Needed at 480 a year, this is the inner half of a free-running wheel that guides a rubber track at the end opposite its drive. With z outward from the hull's side, it turns on two 15 × 32 × 9 bearings at z 37 to 55 with a 20 × 30 × 5 lip seal inboard of them, and a face disc meets it at z 59 with a 31.88 mm spigot, a 33 × 1.5 O-ring and four M4 screws on a 22 mm radius. The track's inner face runs at radius 49, its lugs fill z 39 to 58 and reach in to radius 42.5, the arm beside it ends at z 20, and a stone caught in the track loads the wheel with about 1.5 kN in mud and water.

Bearings, seal and rim must share one axis, so this is a turned part. Aluminium 6061 keeps it light and holds the M4 threads.

The rim runs at radius 49 from z 25 to 38, which leaves 5 mm to the arm. Beyond it the outside drops to radius 41.5, so the lugs have 1 mm below them and 1 mm beside them. The face disc closes this groove.

One 32 mm seat takes both bearings, and its open end centres the disc's spigot. A narrower ring between z 35 and 37 is the bearings' shoulder and the seal's stop, with the 30 mm seal seat on its inboard side. At the outer face, a step 1.15 mm deep squeezes the 1.5 mm O-ring by about a quarter.

Four M4 threads go 10 mm deep. Eight 9 mm holes on a 32 mm radius save weight and stay 5 mm inside the groove's floor.

CAD program (CadQuery, mm):

```python
"""Idler wheel."""

from math import radians, tan
import cadquery as cq

PITCH = {3: 0.5, 4: 0.7, 5: 0.8, 6: 1.0, 8: 1.25, 10: 1.5}
IDLER_R = 49
RIM_IN = 25
GROOVE_IN = 38
GROOVE_OUT = 59
IDLER_BEARINGS = (37, 46)
IDLER_WEB = 30
IDLER_SEAL = (10, 15, 5)
DISC_SEAL = (18.3, 1.15)
IDLER_OUT = [(IDLER_R - 1, RIM_IN), (IDLER_R, RIM_IN + 1), (IDLER_R, GROOVE_IN - 0.5), (IDLER_R - 0.5, GROOVE_IN), (41.5, GROOVE_IN), (41.5, GROOVE_OUT - 0.4), (41.1, GROOVE_OUT)]
IDLER_RECESS = [(42, RIM_IN), (41, RIM_IN + 1), (41, IDLER_WEB - 2)]
IDLER_IN = [(IDLER_SEAL[1] + 0.4, IDLER_WEB), (IDLER_SEAL[1], IDLER_WEB + 0.6), (IDLER_SEAL[1], IDLER_WEB + IDLER_SEAL[2]),
            (13.5, IDLER_WEB + IDLER_SEAL[2]), (13.5, IDLER_BEARINGS[0]), (15.99, IDLER_BEARINGS[0]), (15.99, GROOVE_OUT - DISC_SEAL[1] - 0.5), (16.3, GROOVE_OUT - DISC_SEAL[1]),
            (DISC_SEAL[0], GROOVE_OUT - DISC_SEAL[1]), (DISC_SEAL[0], GROOVE_OUT)]
IDLER_HOLE_D, IDLER_HOLE_R, IDLER_HOLES, IDLER_BOLT_R, IDLER_BOLTS, IDLER_TAP = 9, 32, 8, 22, 4, 10


def drill_depth(d, depth):
    return depth + 2 * PITCH[d]


def tapped(d, depth):
    """A blind tapped hole down from the origin, with the drill's run-on and point."""
    core, deep = (d - PITCH[d]) / 2, drill_depth(d, depth)
    line = [(0, -deep - core / tan(radians(70))), (core, -deep), (core, -depth), (d / 2, -depth), (d / 2, 0), (0, 0)]
    return cq.Workplane("XZ").polyline(line).close().revolve(360, (0, 0), (0, 1)).val()


outer_face = cq.Workplane("XY", origin=(0, 0, GROOVE_OUT))

wheel = (
    cq.Workplane("XZ")
    .polyline(IDLER_RECESS)
    .tangentArcPoint((39, IDLER_WEB), relative=False)
    .polyline(IDLER_IN + IDLER_OUT[::-1], includeCurrent=True)
    .close()
    .revolve(360, (0, 0), (0, 1))
)

wheel = (
    wheel.copyWorkplane(outer_face)
    .polarArray(IDLER_HOLE_R, 0, 360, IDLER_HOLES)
    .hole(IDLER_HOLE_D)
)

screw_hole = tapped(4, IDLER_TAP)
screw_holes = outer_face.polarArray(IDLER_BOLT_R, 180 / IDLER_HOLES, 360, IDLER_BOLTS).eachpoint(
    lambda loc: screw_hole.moved(loc), useLocalCoordinates=True
)

result = wheel.cut(screw_holes)
```
